Needed: 200,000 light handles a year, each carrying the moving blade of pruning shears. Datum: pivot axis; the blade's front face is z = 0.

- The blade's 3 mm tang lies behind z = 0. Its edge runs through (-33.5, -13.5), (-21.5, -45.3), (-16, -45.7), (-15.5, -34), (-11.7, -31). It has 4.2 mm rivet holes at (-22.1, -18.5) and (-15.8, -27.7).
- The hand pushes 400 N toward +x at (-22, -90), and sometimes as much the other way.
- A coil spring, bore 12.8 and outside 15.2 mm, presses at x = -11, y = -41.5, z = -4, and must not drop out.
- Inside the spring, the opposite handle's peg ends at x = -1.95. Closing must stop against it within 2°.
- With the tool open, the other jaw fills the space in front of z = 0 above a line from (-33, -5) to (-10, -14.5).
- A soft cover 1.5 mm thick goes over the shank.

The tang enters from the rear, so the front stays a closed face 3.5 mm thick for the rivets to clamp. Die-cast aluminium A380 gives this pocket, the spring seat and the shank in one light piece. Only the rivet holes and the small centring hole in the shank's end are drilled.

The rivets alone would have to resist the whole bending moment. Two pads therefore grip the tapered tang near its end: the outer, 8 mm long, takes the squeeze and the inner, 6 mm long, takes prising. If the rivets act only as a hinge, the outer pad sees 400 × 67 / 14 ≈ 1.9 kN, or 80 MPa on 8 × 3 mm.

The spring's end turn grips a bead about 0.5 mm wider than its bore. A 7.75 mm peg beyond it meets the opposite one after about 1.7°. Grooves from both sides leave a 3.5 mm web in the shank, and a 2 mm hole there keys the soft cover. A hollow flute runs along the face's shoulder.

CAD program (CadQuery, mm):

```python
"""Blade handle."""

from math import radians, sin, tan
import cadquery as cq

BLADE_TANG = [(-33.5, -13.5, 2), (-21.5, -45.3, 2), (-16, -45.7, 2), (-15.5, -34, 4)]
BLADE_PADS = [(-23.5, -40, 8), (-15.8, -40.5, 6)]  # x, y and length of the walls that the tang is wedged between while it is riveted
RIVETS = [(-22.1, -18.5), (-15.8, -27.7)]
RIVET_HOLE = 4.2
MID, HALF, DRAFT, SEAT_PLAY, PAD_H = -4, 7.5, 3, 0.3, 3
FLANK = [(0, 0), (0.37, 0.11), (0.72, 0.36)]  # share of the height, and of the way in
FLUTE = [FLANK[-1], (0.82, 0.7), (1, 1)]  # hollow, along the blade handle's face
BLADE_RIM = [(-28.3, -47.6, 2), (-11.9, -51.1, 2), (-10.7, -20, 5), (-30, -8.7, 9), (-38, -13.5, 6), (-38, -22, 8), (-31.7, -35, 35)]
BLADE_FACE = [(-22.5, -48.3, 1), (-14.5, -50, 1), (-12.3, -21.1, 3), (-27.5, -11.8, 4), (-31.5, -14.5, 2), (-31.5, -17.5, 3), (-24, -29, 25)]
BLADE_SEAT = [(-39, -17.5, 0), (-32.3, -17.5, 1), *BLADE_TANG[1:], (-6, -26.5, 0), (-6, -5, 0), (-39, -5, 0)]
WEB, WEB_HOLE = 3.5, 2  # between the grooves that core a shank; the liner passes through it at the top
BLADE_GROOVE = [(-22.4, -48.4, 2), (-21.5, -75, 90), (-24.9, -99, 90), (-29.4, -119, 1.2),
                (-26.8, -119.6, 1.2), (-22.3, -99.4, 90), (-18.7, -75, 90), (-17.8, -49.3, 2)]
GRIP_T = 0.7
LINER_T = 0.8
COLLAR_H = 3.2
TIP_L = 10
SECTIONS = 44
CENTRE_D, CENTRE_L, SHANK_SHORT = 2.5, 3, 3.5  # the hole in the shank's end by which the moulds centre it
SLANT = 12
GRIP = [(-20.2, -50.8, 19, 18, 0.85), (-19.8, -63, 16.3, 17, 0.8), (-20.2, -75, 14.1, 16.4, 0.78), (-21.6, -87, 13, 15.8, 0.75),
        (-23.7, -99, 12.4, 15.2, 0.7), (-26.4, -111, 12, 14.8, 0.7), (-28.8, -121, 11.8, 14.4, 0.7), (-30, -130, 11, 13.5, 0.7)]
SPRING_Y = -41.5
SPRING_FROM = -11
SPRING_D = 15.2
WIRE = 1.2
SPRING_SEAT_D, SPIGOT_L, SPRING_GRIP = 14.6, 1.6, 0.5  # an end turn is twisted over a bead that much wider than its bore
PEG_D, PEG_TIP_D, PEG_FLAT_D, PEG_L = 8.2, 7.6, 5.8, 7.75  # the pegs meet inside the spring as the closing stop
REAR = MID - HALF


def around(corners):
    """Each corner with the one before it and the one after it."""
    return zip(corners[-1:] + corners[:-1], corners, corners[1:] + corners[:1])


def rounded(corners, z=0):
    """The closed line through corners, each rounded to its radius."""
    arcs = []
    for (px, py, _), (x, y, r), (nx, ny, _) in around(corners):
        corner = cq.Vector(x, y, z)
        back = cq.Vector(px - x, py - y, 0).normalized()
        on = cq.Vector(nx - x, ny - y, 0).normalized()
        half = back.getAngle(on) / 2
        reach = r / tan(half)
        middle = (back + on).normalized() * (r / sin(half) - r)
        arcs.append((corner + back * reach, corner + middle, corner + on * reach))
    edges = []
    for i, (start, middle, end) in enumerate(arcs):
        edges.append(cq.Edge.makeLine(arcs[i - 1][2], start))
        if corners[i][2]:
            edges.append(cq.Edge.makeThreePointArc(start, middle, end))
    return cq.Wire.assembleEdges(edges)


def grown(corners, amount):
    """The corners, listed counterclockwise, of the outline moved outward."""
    moved = []
    for (px, py, _), (x, y, r), (nx, ny, _) in around(corners):
        a = cq.Vector(y - py, px - x, 0).normalized()  # outward from the side before the corner
        b = cq.Vector(ny - y, x - nx, 0).normalized()  # and from the side after it
        shift = (a + b) * (amount / (1 + a.dot(b)))
        bulge = amount if a.cross(b).z > 0 else -amount
        moved.append((x + shift.x, y + shift.y, r + bulge if r else 0))
    return moved


def pocket(corners, floor, mouth, play=0, corner=0.5):
    """The room of a cast pocket, which widens by the draft from its floor to its mouth."""
    spread = play + abs(mouth - floor) * tan(radians(DRAFT))
    room = cq.Solid.makeLoft([rounded(grown(corners, play), floor), rounded(grown(corners, spread), mouth)], True)
    return cq.Workplane(obj=room).faces("<Z" if mouth > floor else ">Z").edges().fillet(corner)


def pad(x, y, length):
    """A stretch of a seat's wall that has no play, and passes the squeeze to the tang's edge."""
    tang = cq.Workplane("XY").add(rounded(BLADE_TANG, 1)).toPending().extrude(-(PAD_H + 1))
    return cq.Workplane("XY", origin=(x, y, 1)).circle(length / 2).extrude(-(PAD_H + 1)).cut(tang)


def head(rim, face, shoulder):
    """A handle's head: a flank and a broad shoulder, lofted from the rim to the face and mirrored about the parting."""
    def level(height, share):
        corners = [[a + (b - a) * share for a, b in zip(p, q)] for p, q in zip(rim, face)]
        return rounded(corners, MID + HALF * height)

    flank, top = (cq.Workplane(obj=cq.Solid.makeLoft([level(*step) for step in steps])) for steps in (FLANK, shoulder))
    return flank.union(top).mirror("XY", (0, 0, MID), union=True)


def section(x, y, slant, width, thickness, full):
    """A grip's rounded section, with draft to both sides of the parting."""
    a, h = width / 2, thickness / 2
    quarter = [(a, 0), (a - full * h * tan(radians(DRAFT)), full * h), (full * a, h), (0, h)]
    wire = cq.Wire.assembleEdges([cq.Edge.makeBezier([cq.Vector(u * p, 0, v * q) for p, q in quarter[::u * v]])
                                  for u, v in ((1, 1), (-1, 1), (-1, -1), (1, -1))])
    return wire.moved(cq.Location(cq.Vector(x, y, MID), cq.Vector(0, 0, 1), -slant))


middle = cq.Edge.makeSpline([cq.Vector(x, y, full) for x, y, _, _, full in GRIP])
sizes = cq.Edge.makeSpline([cq.Vector(width / 10, y, thickness / 10) for _, y, width, thickness, _ in GRIP])


def shank():
    """The solid of the grip, less its outside and its liner."""
    inset, point = GRIP_T + LINER_T, 0.45
    sections = []
    start, end = -(COLLAR_H - 0.4), middle.Length() - SHANK_SHORT  # runs on into the head that lies above it
    for k in range(SECTIONS + 1):
        down = start + (end - start) * k / SECTIONS
        t = max(down, 0) / middle.Length()
        x, y, full = middle.positionAt(t).toTuple()
        size = sizes.positionAt(t) * 10
        taper = 1 - point * max(0, 1 - (end - down) / (TIP_L - SHANK_SHORT)) ** 2
        lean = SLANT * min(1, 3 * (1 - k / SECTIONS))  # fades out toward the tip
        sections.append(section(x, y - min(down, 0), lean, (size.x - 2 * inset) * taper, (size.z - 2 * inset) * taper, full))
    return cq.Workplane(obj=cq.Solid.makeLoft(sections))


def centre():
    """The hole in the middle of the shank's end, running out through the grip's tip."""
    end, tip = middle.positionAt(1 - SHANK_SHORT / middle.Length()), middle.positionAt(1)
    return (cq.Workplane("XZ", origin=((end.x + tip.x) / 2, end.y + CENTRE_L, MID))
            .circle(CENTRE_D / 2).extrude(CENTRE_L + TIP_L))


def peg():
    """The spring's seat, the beaded spigot that its end turn grips, and the peg that stops the closing."""
    seat, bore = SPRING_SEAT_D / 2, SPRING_D / 2 - WIRE
    half_section = [(-3.5, 0, 0), (-3.5, seat - 1.5, 0), (-2, seat, 2), (-0.1, seat, 0), (0, bore + 0.1, 0),
                    (SPIGOT_L, bore + SPRING_GRIP / 2, 0.4), (SPIGOT_L + 0.4, PEG_D / 2, 1),
                    (PEG_L - 0.1, PEG_TIP_D / 2, 0.8), (PEG_L, PEG_FLAT_D / 2, 0), (PEG_L, 0, 0)]
    return (cq.Workplane("XY").add(rounded(half_section)).toPending()
            .revolve(360, (0, 0, 0), (1, 0, 0))
            .translate((SPRING_FROM, SPRING_Y, MID)))


def blade_seat():
    """The pocket for the tang at the rear of the blade handle"""
    seat = pocket(BLADE_SEAT, 0, REAR - 1, SEAT_PLAY, corner=0.5)
    for wall in BLADE_PADS:
        seat = seat.cut(pad(*wall))
    return seat


handle = head(BLADE_RIM, BLADE_FACE, FLUTE).union(peg()).union(shank()).cut(blade_seat())

for way in (1, -1):
    handle = handle.cut(pocket(BLADE_GROOVE, MID + way * WEB / 2, MID + way * (HALF + 1), corner=0.8))
web_hole = cq.Workplane("XY", origin=(GRIP[0][0], GRIP[0][1] - 0.3, MID - WEB)).circle(WEB_HOLE / 2).extrude(2 * WEB)
rivet_holes = cq.Workplane("XY").pushPoints(RIVETS).circle(RIVET_HOLE / 2).extrude(HALF, both=True)

result = handle.cut(web_hole).cut(rivet_holes).cut(centre())
```
